- Takes the drive from a small brushless motor to the first wheel of a servo's gear train.
- Motor shaft: 1.2 mm diameter, with a flat 0.5 mm from the axis. Measured up from the motor's face, the flat runs from 1.1 to 2.7 mm, where the shaft ends.
- First wheel: 52 teeth, module 0.3, pressure angle 25 degrees, profile shift −0.55, on 9 mm centres. Its teeth lie between 1.4 and 2.5 mm above the motor's face.
- A fixed post surrounds the pinion with a 4.5 mm bore, closed 3.2 mm above the motor's face.
- Load: 29 mN m at stall, 18,500 rpm unloaded, both directions, greased.
- 1,500 a year.

The centres fix the tooth count: 2 x 9 / 0.3 = 60 teeth in all, less the wheel's 52, leaves 8. So few teeth would be undercut at the root, so I shift the profile by +0.55, the opposite of the wheel's. The tips are cut to an addendum of 0.8 module to keep a land on them, which gives 3.21 mm outside.

The root circle is 1.98 mm. Round a 1.23 mm bore that leaves 0.37 mm of steel, enough for a tooth force of 0.029 / 0.0012 = 24 N. The bore has a flat like the shaft's, so the flat carries the torque. Its 0.03 mm of play is room for retaining compound; a press fit would strain that thin ring.

The teeth are 1.6 mm long, the full length of the flat, and overlap the wheel at both faces. I use 16MnCr5: turned, broached, hobbed and case-hardened.

The part in CadQuery (millimetres):

```python
"""Motor pinion; z = 0 is its lower end, 1.1 mm above the motor's face."""

import math
import cadquery as cq

MOTOR_SHAFT_D = 1.2
MOTOR_FLAT, MOTOR_BOND_PLAY = 0.5, 0.03  # the flat's distance from the axis


class Gear:
    def __init__(self, module, teeth, shift, addendum=1, thinning=0.01, angle=25):
        self.module, self.teeth, self.shift = module, teeth, shift
        self.addendum = addendum  # the pinions are topped, to leave a land
        self.thinning, self.angle = thinning, angle


MOTOR_PINION = Gear(0.3, 8, 0.55, 0.8)
MOTOR_PINION_FACE = 1.6
TOOTH_CHAMFER = 0.1


def polar(radius, degrees):
    return radius * math.cos(math.radians(degrees)), radius * math.sin(math.radians(degrees))


def tip_d(gear):
    return gear.module * (gear.teeth + 2 * gear.addendum + 2 * gear.shift)


def root_d(gear):
    return gear.module * (gear.teeth - 2.5 + 2 * gear.shift)


def flank(gear, root, tip):
    """One flank of the tooth on +X, as (radius, degrees) from root to tip: radial up to the base circle, then an involute."""
    angle, pitch_r = math.radians(gear.angle), gear.module * gear.teeth / 2
    base_r = pitch_r * math.cos(angle)
    thickness = gear.module * (math.pi / 2 + 2 * gear.shift * math.tan(angle)) - gear.thinning
    at_base = thickness / (2 * pitch_r) + math.tan(angle) - angle
    last = math.sqrt((tip / 2 / base_r) ** 2 - 1)
    rolls = [last * math.sqrt(k / 4) for k in range(5)]
    curve = [(base_r * math.hypot(1, t), math.degrees(at_base - t + math.atan(t))) for t in rolls]
    return [(root / 2, curve[0][1])] + curve


def toothed(gear, tip):
    """The outline of a spur gear, with a tooth on +X."""
    points, pitch = flank(gear, root_d(gear), tip), 360 / gear.teeth
    root_r, root_angle = points[0]
    outline = cq.Workplane("XY").moveTo(*polar(root_r, -root_angle))
    for k in range(gear.teeth):
        middle = k * pitch
        rising = [polar(r, middle - a) for r, a in points]
        falling = [polar(r, middle + a) for r, a in reversed(points)]
        outline = (
            outline.lineTo(*rising[1])
            .spline(rising[2:], includeCurrent=True)
            .threePointArc(polar(tip / 2, middle), falling[0])
            .spline(falling[1:-1], includeCurrent=True)
            .lineTo(*falling[-1])
            .threePointArc(polar(root_r, middle + pitch / 2), polar(root_r, middle + pitch - root_angle))
        )
    return outline.close()


def flatted_shaft(play=0):
    """The section of the motor shaft's end, with its flat toward +X."""
    radius, flat = (MOTOR_SHAFT_D + play) / 2, MOTOR_FLAT + play / 2
    half = math.sqrt(radius**2 - flat**2)
    return cq.Workplane("XY").moveTo(flat, -half).lineTo(flat, half).threePointArc((-radius, 0), (flat, -half)).close()


def pinion(gear, face):
    """Teeth from z = 0 up."""
    return (
        cq.Workplane("XY")
        .circle(tip_d(gear) / 2)
        .extrude(face)
        .edges("%CIRCLE")
        .chamfer(TOOTH_CHAMFER)
        .intersect(toothed(gear, tip_d(gear) + 2 * TOOTH_CHAMFER * gear.module).extrude(face))
    )


result = pinion(MOTOR_PINION, MOTOR_PINION_FACE).cut(flatted_shaft(MOTOR_BOND_PLAY).extrude(MOTOR_PINION_FACE))
```
